In the supply terminals of a car-charging post, this conductor leads 30 A from a wire clamp to a pin of a plug-in connector. Measured from the clamp's centreline and the wire's entry, the clamp's spring stands 4.5 mm up and squeezes wire and conductor together in a window 4.4 mm wide; the 3.6 mm pin comes up from below, 40 mm to the right, and ends at 29 mm, held on the conductor by a clip 7 mm long that is centred at 23.5 mm and must not creep along it. Live metal has to stay above 17 mm at the pin's end, two more conductors run 10 mm outside and 10 mm inside this one all the way, with insulating walls between, and the post is built 4,000 times a year.

Clamp and pin both approach from below, so the conductor has to rise, cross over and come down again. Cut as a flat arch from 2 mm copper, it does so in one piece, with no joint to loosen or heat up and no fold.

It is 7.6 mm wide, which leaves 2.4 mm to each neighbour for a wall. The current density is 30 / (7.6 × 2) = 2 A/mm², and about 100 mm of length loses 30² × 0.0172 × 0.1 / 15.2 = 0.1 W.

At the clamp it narrows to a tongue 4 mm wide and 6 mm long, which passes the spring's window with 0.2 mm at each side. This short neck carries 3.8 A/mm². At the other end, which starts at 18 mm, a notch 1.5 mm deep and 7.4 mm long keeps the clip in place; 2.5 A/mm² remain there. The bar is tinned, so that both contacts stay free of oxide.

The model, in CadQuery:

```python
"""Outer line bar. Y counts up from the wire's entry; the clamp's centreline lies at X = -12, and the pin's at X = 28."""

import cadquery as cq

BLOCK_X = -22
BLOCK_PITCH = 10
POLES = [BLOCK_X + k * BLOCK_PITCH for k in range(-2, 3)]
BAR_T = 2
BAR_W = 7.6
BAR_TIP = 2.3
BAR_TONGUE = (4, 6)
BUS_Y = 33
BUS_R = 25
SOCKET_X = 28
SOCKET_Y = -5
SOCKET_L = 18
SOCKET_WALL = SOCKET_Y + SOCKET_L
BAR_ENDS, BAR_EAR, BAR_NOTCH = (3, 5, 5), 2, 1.5  # behind the wall's face: earth makes first; the notch locates the clip
WAYS = [(1 - k) * BLOCK_PITCH for k in range(3)]
CLIP_L = 7


def bus_way(k, wide, start, end):
    """A conductor's way from its clamp, over the arch and down to the receptacle."""
    left, right = BLOCK_X + BUS_R, SOCKET_X + WAYS[0] - BUS_R  # the bends' centres
    r = BUS_R - k * BLOCK_PITCH
    outer, inner = r + wide / 2, r - wide / 2
    return (
        cq.Workplane("XY")
        .moveTo(left - outer, start)
        .lineTo(left - outer, BUS_Y)
        .tangentArcPoint((left, BUS_Y + outer), relative=False)
        .lineTo(right, BUS_Y + outer)
        .tangentArcPoint((right + outer, BUS_Y), relative=False)
        .lineTo(right + outer, end)
        .lineTo(right + inner, end)
        .lineTo(right + inner, BUS_Y)
        .tangentArcPoint((right, BUS_Y + inner), relative=False)
        .lineTo(left, BUS_Y + inner)
        .tangentArcPoint((left - inner, BUS_Y), relative=False)
        .lineTo(left - inner, start)
        .close()
        .extrude(BAR_T)
    )


def bar_tongue(x):
    wide, long = BAR_TONGUE
    return (
        cq.Workplane("XY", origin=(x, BAR_TIP + long, 0))
        .rect(wide, 2 * long)
        .extrude(BAR_T)
        .edges("|Z")
        .fillet(1)
    )


def clip_seat(k):
    return SOCKET_X + WAYS[k], SOCKET_WALL + BAR_ENDS[k] + BAR_EAR + CLIP_L / 2


k = 1

x, y = clip_seat(k)
notch = (
    cq.Workplane("XY", origin=(x - BAR_W / 2 + (BAR_NOTCH - 1) / 2, y, 0))
    .rect(BAR_NOTCH + 1, CLIP_L + 0.4)
    .extrude(BAR_T)
    .edges("|Z")
    .fillet(0.4)
)
bar = (
    bus_way(k, BAR_W, BAR_TIP + BAR_TONGUE[1], SOCKET_WALL + BAR_ENDS[k])
    .union(bar_tongue(POLES[2 + k]))
    .cut(notch)
)

result = bar
```
